Please design the upper body of a battery pool-cleaning robot. Datum: floor z 0, front-wheel axis y 0, y rearward, x from the centre, mm.

- Front wheels: 164 across, x ±155 to ±195, axis z 82. They must touch a pool wall first.
- Tail wheel: 98 across, 72 wide, at y 292, z 49.
- Chassis bosses, tops z 141: (±70, 2), (±117.5, 94). The floor's pillars end at z 133 at (±62, 268), each with a 3.5 mm screw from below.
- Front panel: x ±116, ahead of y -4.5.
- Brush: 89 across its fins, x ±141, axis y -41, z 44; it works through an open mouth in the front. Its support's screw, head 6.6 across, is driven from above through the deck at (0, 1.5).
- Basket: x ±103, y 13 to 96, drops through the deck at z 147. Its door's latch reaches forward to y 10, and the door's cheeks widen it to x ±107.1 behind y 50.
- Lid seam: rises rearward at 52° from y 106, z 147. The lid's two catches, 14 wide at x ±60, hook 1.3 under the upper body's edge at y 146, z 198.
- Tail cap: seat from (y 150, z 203) to (266, 220.5); screws (±38, 186), (±22, 237) at z 200.
- Water outlet: 68 across, at y 274, z 142; its duct rises rearward at 20°, and a grille in the hole turns the jet to some 42°.
- Charge socket: M14, left flank, y 300, z 79.
- Two 5 mm leads run down inside the tail from the cap: the dial's at (0, 211), the power switch's at (-54, 210.5).

Sun, chlorine, knocks. 20,000 a year.

One moulding covers deck, arches, flanks and tail, so no seam runs round the body. I choose ASA for the sun, with 2.5 mm walls. At 20,000 a year an elaborate mould is justified: slides form the arches, tail and socket seat, and the core collapses, because the tail tucks in toward its lower edge.

The arch fronts stop at y -81.2, which is 0.8 behind the tyres, so rubber meets the wall before plastic does. Ahead of the wheels the arches are cut open.

Four sunk seats in the deck take the chassis screws' heads. Two bosses in the tail end at z 133, with 2.8 mm cored holes for the floor's screws. A bridge across the neck, 2 to 3 mm thick with its top at z 200, carries the tail cap and lets the leads through. Below it a small plate with two closed 5.5 mm holes at z 152 keeps both leads in place: from slots open below and 6.2 mm wide at the mouth, a 5 mm lead would drop out. The holes are formed or drilled from the front through the lid's seam; the leads are threaded through before their plugs are wired on. The charge socket gets a countersunk seat square to the flank, with a hole beside it for its cover's tether.

The model, in FreeCAD:

```python
"""Shell."""

import math

import FreeCAD as App
import Part
from FreeCAD import Vector

SIDES = (1, -1)
wall = 2.5
draft = 0.6
gate_room = 0.6  # for the vestige of a gate that lies on a seat
wheel_in = 155
outlet_z = 142
outlet_d = 68
dial_y = 211
tail_rows = [
    (12, 272, (28, 272), (50, 272), (68, 272), (84, 271), (102, 244), (122, 188), (128, 60)),
    (22, 295, (26, 295), (46, 295), (63, 295), (77, 294), (104, 254), (127, 190), (134, 60)),
    (35, 316, (23, 316), (41, 316), (56, 316), (68, 315), (106, 258), (131, 190), (139, 60)),
    (52, 329, (21, 329), (37, 329), (51, 329), (62, 328), (104, 259), (134, 190), (142, 60)),
    (72, 333, (20, 333), (36, 333), (49, 333), (60, 332), (104, 259), (135, 190), (144, 60)),
    (95, 327, (21, 327), (38, 327), (52, 327), (63, 326), (103, 256), (133, 186), (143, 60)),
    (116, 310, (24, 310), (43, 310), (59, 310), (71, 309), (104, 248), (128, 180), (139, 60)),
    (141, 278, (28, 278), (51, 278), (69, 277), (84, 275), (105, 222), (121, 165), (130, 60)),
    (160, 259, (30, 257), (55, 254), (76, 250), (92, 245), (105, 198), (114, 150), (120, 60)),
    (181, 249, (31, 244), (56, 232), (77, 219), (96, 205), (102, 170), (105, 132), (108, 60)),
    (203, 254, (31, 245), (57, 221), (78, 188), (95, 153), (97, 130), (97, 102), (97, 60)),
    (226, 270, (33, 261), (60, 233), (77, 184), (85, 120), (86, 103), (86, 84), (86, 60)),
]
pod_rows = [
    (9, (84, 262), (134, 242), (158, 195), (175, 125), (184, 40)),
    (20, (88, 260), (131, 238), (155, 192), (173, 124), (182, 40)),
    (34, (96, 252), (127, 231), (152, 186), (170, 122), (180, 40)),
    (52, (104, 236), (134, 215), (153, 176), (169, 118), (179, 40)),
    (74, (112, 215), (143, 196), (156, 163), (168, 112), (177, 40)),
    (100, (116, 186), (150, 167), (157, 142), (164, 102), (172, 40)),
    (125, (112, 155), (147, 134), (152, 115), (157, 90), (163, 40)),
    (151, (104, 112), (135, 92), (139, 80), (142, 64), (146, 40)),
]
deck_z, nose_y, nose_r = 147, -19, 62
arch_rows = [(116, -19, 85, 60.8), (125, -17.5, 85, 63.6), (133, -14, 85, 67.8), (140, -9, 85, 73.4), (146, -3.2, 85, 79.9), (151, 1.5, 84.7, 85.2), (156, 3.5, 84.5, 87.5)]
arch_out, arch_front = 186, -64
arch_nose, arch_ease = -81.2, 40  # over this angle each way, an arch's front eases back behind the tyre, which meets the wall and climbs it
mouth_x, mouth_z, cheek_z = 147, 85, 56
sill = ((60, 14), (260, 20))  # the lower edge rises toward the tail
seam_y, seam_angle = 106, 52  # the lid parts from the tail along this plane
cap_seat, shell_top = ((150, 203), (266, 220.5)), 219.9
handle_rear, handle_front, handle_wide, handle_narrow, handle_low = -18, -58, 94, 64, 104
panel_x = 116
panel_y = -4.5
notch_x, notch_z = 47, 92
opening_x, opening_wide, opening_front = 104.5, 108, 9.5
deck_screws = [(70, 2), (117.5, 94)]
tail_screw = (62, 268)
tail_boss_z = 133
cap_screws, bridge_z = [(38, 186), (22, 237)], 200  # the bridge across the neck carries the tail cap
port_y, port_z, tether_x = 300, 79, -19
lead_holes, lead_y, lead_z = (-72, -82), 232, 152  # a plate with two closed holes keeps the leads of dial and switch in place
support_screw = 1.5
basket_r = 19
cap_wall_y = 174
switch_lead = (-54, 210.5)

UP = Vector(0, 0, 1)
DOWN = Vector(0, 0, -1)
XY = App.Placement()
XZ = App.Placement(Vector(0, 0, 0), App.Rotation(Vector(1, 0, 0), 90))


def line(a, b):
    return Part.LineSegment(a, b).toShape()


def polygon(points):
    return Part.Face(Part.makePolygon([*points, points[0]]))


def slab(points, x0, x1):
    """The (y, z) outline, run across from x0 to x1."""
    return polygon([Vector(x0, y, z) for y, z in points]).extrude(Vector(x1 - x0, 0, 0))


def block(x0, x1, y0, y1, z0, z1):
    return Part.makeBox(x1 - x0, y1 - y0, z1 - z0, Vector(x0, y0, z0))


def cone(at, way, length, d0, d1=None):
    """A boss, peg or hole from at along way, d0 across at its start and d1 at its end."""
    if d1 in (None, d0):
        return Part.makeCylinder(d0 / 2, length, Vector(at), Vector(way))
    return Part.makeCone(d0 / 2, d1 / 2, length, Vector(at), Vector(way))


def pilot(at, way, depth, d=2.8):
    """A cored hole for a tapping screw, d across at its mouth."""
    return cone(at, way, depth, d, d - 2 * depth * math.tan(math.radians(draft)))


def spun(profile, plane=XY):
    """The (radius, height) outline, revolved about the plane's z."""
    solid = polygon([Vector(r, 0, h) for r, h in profile]).revolve(Vector(0, 0, 0), UP, 360)
    solid.Placement = plane
    return solid


def outline(points, radius=0, inset=0, z=0):
    """A closed counter-clockwise outline at height z with round corners, moved in by inset."""
    corners, edges, count = [Vector(p[0], p[1], z) for p in points], [], len(points)
    ends = []
    for k, p in enumerate(corners):
        a, b = (p - corners[k - 1]).normalize(), (corners[(k + 1) % count] - p).normalize()
        turn = math.atan2(a.cross(b).z, a.dot(b))
        inward, side = Vector(-a.y - b.y, a.x + b.x, 0).normalize(), 1 if turn > 0 else -1
        r = points[k][2] if len(points[k]) > 2 else radius
        p, r = p + inward * (inset / math.cos(turn / 2)), r and max(r - side * inset, 0.3)
        back = r * math.tan(abs(turn) / 2)
        ends.append((p - a * back, p + inward * (side * r * (1 / math.cos(turn / 2) - 1)), p + b * back, r))
    for k, (start, middle, end, r) in enumerate(ends):
        if r:
            edges.append(Part.Arc(start, middle, end).toShape())
        edges.append(line(end, ends[(k + 1) % count][0]))
    return Part.Wire(edges)


def drafted(points, z0, z1, angle=draft, radius=0, inset=0, plane=XY):
    """The outline raised from z0 to z1; it narrows toward z1 by angle a side."""
    low = outline(points, radius, inset, z0)
    if angle:
        high = outline(points, radius, inset + abs(z1 - z0) * math.tan(math.radians(angle)), z1)
        solid = Part.makeLoft([low, high], True, True)
    else:
        solid = Part.Face(low).extrude(Vector(0, 0, z1 - z0))
    solid.Placement = plane
    return solid


def oblong(x0, x1, y0, y1):
    x0, x1, y0, y1 = *sorted((x0, x1)), *sorted((y0, y1))
    return [(x0, y0), (x1, y0), (x1, y1), (x0, y1)]


def both_sides(half):
    """The +X half of an outline, front to rear, and its mirror image."""
    return [*half, *((-p[0], *p[1:]) for p in reversed(half) if p[0])]


def pairs(places):
    return [(s * x, *rest) for x, *rest in places for s in (SIDES if x else (1,))]


def polar(r, angle):
    return r * math.cos(math.radians(angle)), r * math.sin(math.radians(angle))


def mirrored(*shapes):
    return [*shapes, *(s.mirror(Vector(0, 0, 0), Vector(1, 0, 0)) for s in shapes)]


def level(line, y):
    """The height at y of the straight line through two (y, z) points."""
    (y0, z0), (y1, z1) = line
    return z0 + (z1 - z0) * (y - y0) / (y1 - y0)


def seam_at(z, gap=0):
    return seam_y + (z - deck_z) / math.tan(math.radians(seam_angle)) + gap / math.sin(math.radians(seam_angle))


def sculpt(rows, creases, inset=0, past=0):
    """A loft through flat rows of points. Each row runs counter-clockwise, breaks at the creases and is closed by a line.
    With inset it is the room inside a wall of that thickness, which runs on by past beyond the closing line."""
    last, marks = len(rows[0]) - 1, [0, *creases, len(rows[0]) - 1]

    def rate(points, k):
        steps = [b - a for a, b in zip(points[max(k - 1, 0):], points[max(k, 1):k + 2])]
        return sum((s / s.Length**2 for s in steps), Vector()).normalize()

    def moved(i, k):
        up = rate([row[k] for row in rows], i)
        normals = [rate(rows[i][a:b + 1], k - a).cross(up).normalize() for a, b in zip(marks, marks[1:]) if a <= k <= b]
        ways = [Vector(n.x, n.y, 0) for n in normals]
        if len(ways) == 1:
            return rows[i][k] - ways[0] * (inset / ways[0].dot(ways[0]))
        aa, ab, bb = ways[0].dot(ways[0]) + 0.01, ways[0].dot(ways[1]), ways[1].dot(ways[1]) + 0.01
        return rows[i][k] - (ways[0] * (bb - ab) + ways[1] * (aa - ab)) * (inset / (aa * bb - ab * ab))

    wires = []
    for i, row in enumerate(rows):
        points = [moved(i, k) for k in range(last + 1)] if inset else list(row)
        for end, inner in ((0, 1), (last, last - 1)):
            points[end] = points[end] + (points[end] - points[inner]).normalize() * past
        edges = []
        for a, b in zip(marks, marks[1:]):
            if b - a == 1:
                edges.append(line(points[a], points[b]))
                continue
            middle, run = rows[len(rows) // 2], [0.0]
            for p, q in zip(middle[a:b], middle[a + 1:b + 1]):
                run.append(run[-1] + (q - p).Length)
            curve = Part.BSplineCurve()
            curve.interpolate(Points=points[a:b + 1], Parameters=run)
            edges.append(curve.toShape())
        wires.append(Part.Wire([*edges, line(points[-1], points[0])]))
    return Part.makeLoft(wires, True, False, False, 8)


def finer(rows):
    """A row between each two, on the smooth curve through them: a loft through few rows bulges."""
    ends = [[a * 3 - b * 3 + c for a, b, c in zip(*three)] for three in (rows[:3], rows[:-4:-1])]
    padded, out = [ends[0], *rows, ends[1]], []
    for k, row in enumerate(rows[:-1]):
        out += [row, [((b + c) * 9 - a - d) / 16 for a, b, c, d in zip(*padded[k:k + 4])]]
    return [*out, rows[-1]]


def across(half):
    """A row of points from the +X side through the middle to the -X side, from its half that starts in the middle."""
    return [*(Vector(*p) for p in reversed(half)), *(Vector(-p[0], *p[1:]) for p in half if p[0])]


def tail_body(inset=0):
    rows = [across([(0, back, z), *((x, y, z) for x, y in points)]) for z, back, *points in tail_rows]
    return sculpt(rows, (3, 11), inset, past=4 * inset)


def pod_body(inset=0):
    rows = []
    for z, root, shoulder, *side in pod_rows:
        bulge = ((root[0] + 2 * shoulder[0]) / 3 + 2, (root[1] + 2 * shoulder[1]) / 3 + 3)
        rows.append(across([(x, y, z) for x, y in (root, bulge, shoulder, *side)]))
    return sculpt(finer(rows), (3, 5, 6, 8), inset, past=2 * inset)


def arch_body(inset=0):
    rows = []
    for k, (x, y, z, r) in enumerate(arch_rows):
        a, b = arch_rows[max(k - 1, 0)], arch_rows[min(k + 1, len(arch_rows) - 1)]
        steep = inset * (math.hypot(1, (b[3] - a[3]) / (b[0] - a[0])) - 1) * (k < len(arch_rows) - 1)
        rows.append((x, y - steep, z, r - inset - steep))
    rings, (c, s) = [], polar(1, arch_ease)
    for x, y, z, r in finer(rows):
        top, nose, low = Vector(x, y - r * c, z + r * s), Vector(x, max(y - r, arch_nose + inset), z), Vector(x, y - r * c, z - r * s)
        span = r * math.radians(arch_ease)
        poles = [
            top, top + Vector(0, -s, -c) * (span / 3), nose - DOWN * (span / 3),
            nose + DOWN * (span / 3), low - Vector(0, s, -c) * (span / 3), low]
        front = Part.BSplineCurve()
        front.buildFromPolesMultsKnots(poles, [4, 2, 4], [0.0, span, 2 * span], False, 3)
        rings.append(Part.Wire([front.toShape(), Part.Arc(low, Vector(x, y + r, z), top).toShape()]))
    lean = (arch_out - x) * math.tan(math.radians(draft)) * (2 * inset / wall - 1)
    lip = Part.makeCone(r, r + lean + 1e-3, arch_out - x + inset)
    lip.Placement = App.Placement(Vector(x, y, z), App.Rotation(Vector(0, 1, 0), 90))
    return Part.makeLoft(rings, True, False, False, 8).fuse(lip)


def deck_body(inset=0):
    z, r, x = deck_z - nose_r, nose_r - inset, arch_rows[-2][0]
    rear = 45 + 2 * inset
    rim = Part.Wire([
        Part.Arc(Vector(-x, nose_y, z + r), Vector(-x, nose_y - r, z), Vector(-x, nose_y, z - r)).toShape(),
        *Part.makePolygon([Vector(-x, nose_y, z - r), Vector(-x, rear, z - r), Vector(-x, rear, z + r), Vector(-x, nose_y, z + r)]).Edges])
    slot = drafted(both_sides([(handle_narrow, handle_front), (handle_wide, handle_rear)]), deck_z + 3, handle_low - 3 * (not inset), 1, 7, -inset)
    deck = Part.Face(rim).extrude(Vector(2 * x, 0, 0)).cut(slot)
    if inset:
        return deck
    lip = [e for e in deck.Edges if abs(e.CenterOfMass.x) < handle_wide and e.BoundBox.XLength < 2 * handle_wide and e.BoundBox.ZMin > handle_low + 10]
    return deck.makeFillet(2.4, lip)


def shell_body(inset=0):
    """Tail, pods, deck and arches in one, below the seats of the lid and the tail cap. The room runs out through the lid's seam."""
    top, bridge = deck_z - inset, bridge_z - inset * 0.8
    roof = [(350, bridge - 0.9 * inset), (seam_at(bridge, -inset), bridge)] if inset else [(350, level(cap_seat, 350)), (seam_at(cap_seat[0][1]), cap_seat[0][1])]
    under = [(0, -10), (350, -10), *roof, (seam_at(top, -inset), top), (0, top)]
    rear = tail_body(inset).fuse(pod_body(inset)).common(slab(under, -200, 200))
    body = rear.fuse(deck_body(inset)).removeSplitter()
    return body.fuse(mirrored(arch_body(inset))).removeSplitter().Solids[0]


def port_frame():
    """On the left flank, z pointing out of it and y up."""
    body = tail_body()
    inside = line(Vector(0, port_y, port_z), Vector(250, port_y, port_z)).common(body)
    at = max((v.Point for v in inside.Vertexes), key=lambda p: p.x)
    flank = min(body.Faces, key=lambda f: f.distToShape(Part.Vertex(at))[0])
    normal = flank.normalAt(*flank.Surface.parameter(at))
    if normal.x < 0:
        normal = normal * -1
    x_dir = UP.cross(normal).normalize()
    return App.Placement(at, App.Rotation(x_dir, normal.cross(x_dir), normal, "ZXY"))


def deck_pockets():
    profile = [(0, -7), (1.95, -7), (1.95, -3.2), (3.7, -3.2), (3.9, 1), (0, 1)]
    return [spun(profile, App.Placement(Vector(x, y, deck_z), App.Rotation())) for x, y in pairs(deck_screws)]


def seat_holes():
    """The tail cap's screws pass through the bridge, and so do the leads of dial and switch, whose plugs are wired on afterwards."""
    holes = [*((x, y, 3.9) for x, y in pairs(cap_screws)), (0, dial_y, 30), (*switch_lead, 9)]
    return [cone((x, y, bridge_z - 5), UP, 6, d, d + 0.2) for x, y, d in holes]


def outlet_hole():
    wires = []
    for y, grow in ((240, 0.2), (320, 1.2)):
        wire = Part.Wire([Part.Ellipse(Vector(0, 0, 0), outlet_d / 2 + grow, 25 + grow).toShape()])
        wire.Placement = App.Placement(Vector(0, y, outlet_z + 2), XZ.Rotation)
        wires.append(wire)
    return Part.makeLoft(wires, True, True)


def port_holes():
    """A countersunk seat for the charge socket, and a hole for its cover's tether."""
    frame = port_frame()
    peg = frame.multVec(Vector(tether_x, 0, -1.3))
    return [spun([(0, -3.4), (7.45, -3.4), (10.39, 0.8), (0, 0.8)], frame), cone(peg - Vector(4, 0, 0), (1, 0, 0), 8, 4.2, 4.4)]


shell = shell_body().cut(shell_body(wall))
inside_rim = drafted(both_sides([(91, 130), (90.5, 152), (84.5, 166), (80, 176), (76, 185), (76, 300)]), bridge_z, 224, 0)
shell = shell.cut([tail_body(wall).common(inside_rim), block(-60, 60, 240, 280, shell_top, 224)])

# Lower edge, brush mouth, wheel openings and the tail wheel's notch
shell = shell.cut(slab([(-100, -20), (350, -20), (350, level(sill, 350)), (58, level(sill, 58)), (58, cheek_z), (-100, cheek_z)], -200, 200))
shell = shell.cut(drafted(oblong(-mouth_x, mouth_x, 0, mouth_z), 0, 100, 0, 8, plane=XZ))
shell = shell.cut(mirrored(drafted([(wheel_in - 1.5, -100), (200, -100), (200, -4), (arch_out - 3, -16, 0), (wheel_in - 1.5, arch_front)], 0, 200, 0)))
shell = shell.cut(drafted([(-notch_x - 1, 0), (notch_x + 1, 0), (notch_x, notch_z), (-notch_x, notch_z)], -350, -250, 0, plane=XZ))
shell = shell.cut(block(-panel_x, panel_x, -100, panel_y, 0, 200))

# Basket opening, screw seats and the way to the brush support's screw, under the lid
shell = shell.cut(drafted(both_sides([(opening_x, opening_front, basket_r + 6), (opening_x, 48), (opening_wide, 52), (opening_wide, 125, 14)]), deck_z - 4, deck_z + 1, 0))
shell = shell.cut(cone((0, support_screw, deck_z - 4), UP, 5, 7.5))
shell = shell.fuse([cone((x, y, deck_z - 1), DOWN, 5, 12.4, 12) for x, y in pairs(deck_screws)])
shell = shell.cut([*deck_pockets(), *seat_holes(), outlet_hole(), *port_holes()])
shell = shell.cut(drafted(oblong(-3.5, 3.5, cap_wall_y, cap_wall_y + wall), bridge_z, bridge_z - gate_room, 3))  # for the gate under the tail cap's wall

# Bosses for the bottom cover
half_wall = tail_body(wall / 2)
for x, y in pairs([tail_screw]):
    shell = shell.fuse(cone((x, y, tail_boss_z), UP, 25, 7, 7.6).common(half_wall))
    shell = shell.cut(pilot((x, y, tail_boss_z), UP, 11))

# The plate for two leads, which are threaded through before their plugs are wired on
plate = drafted(oblong(lead_holes[0] + 5, lead_holes[1] - 5, lead_y - 0.7, lead_y + 0.7), lead_z - 6, 176, -draft)
shell = shell.fuse(plate.common(half_wall))
shell = shell.cut([cone((x, lead_y - 2, lead_z), (0, 1, 0), 4, 5.5) for x in lead_holes])

result = shell.removeSplitter()
Part.show(result)
```
